This is the crop-side wall of an electrics cabinet on a field machine. A folded strip, 2 mm thick, forms the cabinet's roof and both ends; it measures 674 mm long and 445 high over its outside, with 4 mm outside radii at the upper corners, and this wall closes its edge. The cabinet stands on a flat deck and is held by lugs welded to the inside. Four more lugs there, on a 324 × 174 mm rectangle, bear about 2 kg of switchgear. Cooling air, 40 m³/h through the whole cabinet, has to leave partly here, at the deck, centred 114 mm from the drive end, and a thin aerial lead goes out the same way. Rain and wet leaves strike the outside. A year takes 100.

The wall only closes a box and carries 2 kg, so 2 mm sheet is enough. It is also as thick as the folded strip, which makes an even seam to weld. DC01 is laser-cut flat, with no bends.

The outline follows the strip exactly, 674 × 445 mm with 4 mm radii at the upper corners, so the seam lies flush and can be coated without a ledge that holds water.

The air's way out is a 135 × 28 mm opening in the lower edge. Even if all the air left there, it would pass at 0.0111 / 0.00378 = 2.9 m/s, which a small fan can manage. At the very foot, rain running down the wall drips past it, and the aerial lead can be laid in from below. The lugs are welded on, so the outer face has no screw holes to leak.

CAD program (OpenSCAD, mm):

```openscad
// Cabinet back, drawn flat: x runs along the machine, with the wall's drive end at -436, and y is up, with the deck at 410.

$fn = 96;

SHEET_T = 2;
SHEET_R = 2;  // inside radius of bends in sheet
DECK_Z = 410;
WINDOW_Y = -322;
WINDOW_R = 5;
CAB_FROM = -436;
CAB_TO = 238;
CAB_TOP = 855;
SIDE_MOUTH_L = 135;
SIDE_MOUTH_H = 28;

module rounded_rectangle(length, height, r) {
    offset(r = r)
        square([length - 2 * r, height - 2 * r], center = true);
}

// Wall with its two top corners rounded
module wall() {
    r = SHEET_R + SHEET_T;
    hull() {
        translate([CAB_FROM, DECK_Z])
            square([CAB_TO - CAB_FROM, CAB_TOP - DECK_Z - r]);
        for (x = [CAB_FROM + r, CAB_TO - r])
            translate([x, CAB_TOP - r])
                circle(r);
    }
}

module side() {
    linear_extrude(SHEET_T)
        difference() {
            wall();
            translate([WINDOW_Y, DECK_Z])
                rounded_rectangle(SIDE_MOUTH_L, 2 * SIDE_MOUTH_H, WINDOW_R);
        }
}

side();
```
